On the right side of a stone router's head, one part must brace the drive shelf against the upright saddle and hold the inner end of a bellows.

Datum: bellows' front y = 0, its lower edge z = 0; y runs rearward.

- Saddle's edge: M5 threads at y = -4, z = 30, 165 and 305 mm.
- Shelf's edge, flush with it: M5 threads at y = 63 and 163, z = 339 mm.
- Bellows: a hooked band 32 mm deep, down the front from z = 353 to 0 and along the top to y = 203 mm. It is held by self-adhesive tape, so nothing may stand proud.
- The head travels past fixed rails at y = 34 mm and fixed stops that reach z = 317 mm. The hood starts at z = 355 mm.
- The drive's weight puts 15 N m on the shelf, and the thrust of its helical pinion up to 75 N m more, upward or downward. A second brace shares both.
- 200 a year.

The bellows' band gives the outline: a leg down the front and an arm along the top. Both must end before the fixed parts, so the leg stops at y = 32 mm, 2 mm from the rails, and the arm's lower edge is at z = 321 mm, 4 mm above the stops.

In front the leg reaches on to y = -15 mm to take in the saddle's screws. A 25 mm bevel fills the inner corner, where the brace bends most.

Flat S235 plate, 4 mm thick, is enough: half of the 90 N m in all, on the 32 mm arm, gives 45000 / (4 x 32² / 6) = 66 MPa, against a yield point of 235 MPa. The same thickness takes the heads of five countersunk M5 screws flush, so the tape lies flat.

The plate is laser-cut and countersunk, with no bends. Its edges are broken 0.3 mm, as hands reach them when the bellows is peeled off, and it is powder coated.

CAD program (FreeCAD, mm):

```python
"""Cheek. Ties the shelf to the saddle and carries the bellows."""

import FreeCAD as App
import Part
from FreeCAD import Vector

CLEAR = {3: 3.4, 4: 4.5, 5: 5.5, 6: 6.6, 8: 9, 10: 11, 12: 13.5}
SUNK = 2.24
EDGE_BREAK = 0.3  # on cut edges that a hand meets
BLOCK = {30: dict(h=42, gap=6, w=90, body=58, flange=16, l=105, steel=70, along=52, across=72, screw=10, deep=16),
         25: dict(h=40, gap=5.5, w=48, body=48, flange=10, l=90, steel=58, along=35, across=35, screw=6, deep=8),
         20: dict(h=30, gap=4.6, w=44, body=44, flange=8, l=83, steel=50.5, along=36, across=32, screw=5, deep=6)}
SEAT_T = 12
DRIVE_DROP = SEAT_T + BLOCK[30]["h"]
GANTRY_Y = 965
X_BELLOWS_Y = 797
X_BELLOWS_Z = 715
X_BELLOWS_D = 203
X_BELLOWS_H = 353
X_FOLD = 32
FRAME_T = 4
GIRDER_W = 200
GIRDER_H = 250
GIRDER_Z = 865
GIRDER_TOP = GIRDER_Z + GIRDER_H / 2
GIRDER_FRONT = GANTRY_Y - GIRDER_W / 2
HEAD_W = 200
SADDLE_T = 40
SADDLE_Y = GIRDER_FRONT - SEAT_T - BLOCK[25]["h"] - SADDLE_T
SHELF_T = 20
SHELF_Z = GIRDER_TOP + DRIVE_DROP
CHEEK_Y, CHEEK_SCREW_Z, CHEEK_SCREW_Y = 782, (745, 880, 1020), (860, 960)


def countersunk(piece, places, way, m, depth):
    """Countersunk holes from places on a face that looks along way."""
    into = way * -1
    tools = []
    for place in places:
        tools.append(Part.makeCylinder(CLEAR[m] / 2, depth, place, into))
        tools.append(Part.makeCone(SUNK * m / 2, CLEAR[m] / 2, (SUNK * m - CLEAR[m]) / 2, place, into))
    return piece.cut(tools)


def rims(piece):
    """The outlines of a plate's two faces."""
    faces = sorted(piece.Faces, key=lambda f: f.CenterOfMass.x)
    return faces[0].OuterWire.Edges + faces[-1].OuterWire.Edges


def break_edges(piece, edges, size):
    """Sheet and plate too large for the tumbler are dressed by hand with a flap wheel; size 0 gives the piece as cut."""
    return piece.makeChamfer(size, edges) if size else piece


def cheek_screws(side):
    saddle = [(SADDLE_Y + SADDLE_T / 2, z) for z in CHEEK_SCREW_Z]
    shelf = [(y, SHELF_Z + SHELF_T / 2) for y in CHEEK_SCREW_Y]
    return [Vector(side * HEAD_W / 2, y, z) for y, z in saddle + shelf]


side = 1
edge_break = EDGE_BREAK

front, low = CHEEK_Y - X_BELLOWS_Y, X_BELLOWS_H - X_FOLD
shape = [(front, 0), (X_FOLD, 0), (X_FOLD, low - 25), (X_FOLD + 25, low), (X_BELLOWS_D, low), (X_BELLOWS_D, X_BELLOWS_H), (front, X_BELLOWS_H)]
outline = Part.makePolygon([Vector(0, y, z) for y, z in shape + shape[:1]])
way = Vector(side, 0, 0)
cheek = Part.Face(outline).extrude(way * FRAME_T)

origin = Vector(side * HEAD_W / 2, X_BELLOWS_Y, X_BELLOWS_Z)
places = [screw - origin + way * FRAME_T for screw in cheek_screws(side)]
cheek = countersunk(cheek, places, way, 5, FRAME_T)
cheek = break_edges(cheek, rims(cheek), edge_break)

result = cheek
Part.show(result)
```
